A rescue float is thrown into the water, and its battery must stay put. The same part is to carry the control board.

- Datum: centre of the battery's top face, x across, y forward, z up.
- Battery: 134 x 69 mm, 1.46 kg, in stiff plastic frames. Only the frames may be clamped.
- Four posts with M3 threads end just below the top face, at (±43.2, ±10.8).
- The control board, 104 x 54 mm, stands upright ahead of the battery, its middle at z -35. Four holes, 86 x 30 mm apart, take its standoffs, 4.2 mm across.
- Lid ribs begin at z 6. A ring under the lid, 84.5 mm in mean diameter and centred at (0, 12), rests on this part at z 2 and can pass down some of a 500 N push. Collars of 7 mm bore carry it round the screws of the two forward posts.
- Shock of 30 g in any direction.
- It sits inside a sealed box and comes off to change the battery. 2,000 a year.

At 30 g the battery pulls with 1.46 x 294 = 430 N, or about 107 N at each post. A 2 mm aluminium sheet across the frames takes that with four M3 screws, and it also spreads the push from the lid over the frames. With the screw heads on top it stays under the lid's ribs.

I bend the front edge down to make the board's bracket, which saves a second part. The leg stands 2 mm clear of the battery, with an inside bend radius of 2 mm, and reaches down to z -58. Its four holes take clinched standoffs. A window of 64 x 32 mm lies between them.

The strap is 100 mm wide, so it covers all four posts. Its free corners are rounded to 4 mm.

One laser cut and one bend make it; the standoff holes are reamed to size.

CAD program (build123d, mm):

```python
"""Battery strap. Clamps the battery's frames to the floor of the box.

The part's z = 0 is the battery's top face, but its y = 0 lies 11 aft of the battery's centre.
The heights STRAP_Z, STRAP_FOOT and BOARD_Z count from a level 28 below that face.
"""

from build123d import *

UP = (Align.CENTER, Align.CENTER, Align.MIN)
SIDES = (-1, 1)  # left, right
HULL_T = 100
DECK = HULL_T / 2
SKID_T = 2
PLATE_T = 3
PLATE_Z = SKID_T - DECK
PLATE_TOP = PLATE_Z + PLATE_T
M3_CLEAR = 3.4
CELL_PITCH = 21.6
PACK_Y = 11
PACK_L = 69
PACK_H = 73
STRAP_Z = PLATE_TOP + PACK_H
STRAP_T, STRAP_W, STRAP_BEND, STRAP_CORNER, STRAP_WINDOW = 2, 100, 2, 4, (64, 32)
STRAP_AFT, STRAP_FORE, STRAP_FOOT = -22, PACK_Y + PACK_L / 2 + STRAP_BEND, -30  # its aft edge; inner face and lower edge of the leg that carries the board
BOARD_HOLES = (86, 30)
STANDOFF_D = 4.2
BOARD_Z = -7  # middle of the upright control board


def grid(width, length):
    return [(x * width / 2, y * length / 2) for x in SIDES for y in SIDES]


BOARD_PLANE = Plane((0, STRAP_FORE, BOARD_Z), x_dir=(-1, 0, 0), z_dir=(0, 1, 0))  # inner face of the strap's leg
PACK_HOLES = grid(4 * CELL_PITCH, CELL_PITCH)
POSTS = [(x, PACK_Y + y) for x, y in PACK_HOLES]

foot, leg = STRAP_FOOT - STRAP_Z, Pos(0, 0, -STRAP_Z) * BOARD_PLANE.location
with BuildPart() as strap:
    with BuildSketch(Plane.YZ) as section:
        Polygon((STRAP_AFT, 0), (STRAP_FORE, 0), (STRAP_FORE, foot), (STRAP_FORE + STRAP_T, foot), (STRAP_FORE + STRAP_T, STRAP_T), (STRAP_AFT, STRAP_T), align=None)
        fillet(section.vertices().group_by(Axis.Y)[1].sort_by(Axis.X)[-1], STRAP_BEND)
        fillet(section.vertices().group_by(Axis.Y)[-1].sort_by(Axis.X)[-1], STRAP_BEND + STRAP_T)
    extrude(amount=STRAP_W / 2, both=True)
    fillet(strap.edges().filter_by(Axis.Z).group_by(Axis.Y)[0] + strap.edges().filter_by(Axis.Y).group_by(Axis.Z)[0], STRAP_CORNER)
    with Locations(*POSTS):
        Cylinder(M3_CLEAR / 2, STRAP_T, align=UP, mode=Mode.SUBTRACT)
    with BuildSketch(leg):
        RectangleRounded(*STRAP_WINDOW, STRAP_CORNER)
        with Locations(*grid(*BOARD_HOLES)):
            Circle(STANDOFF_D / 2)
    extrude(amount=STRAP_T, mode=Mode.SUBTRACT)

result = strap.part
```
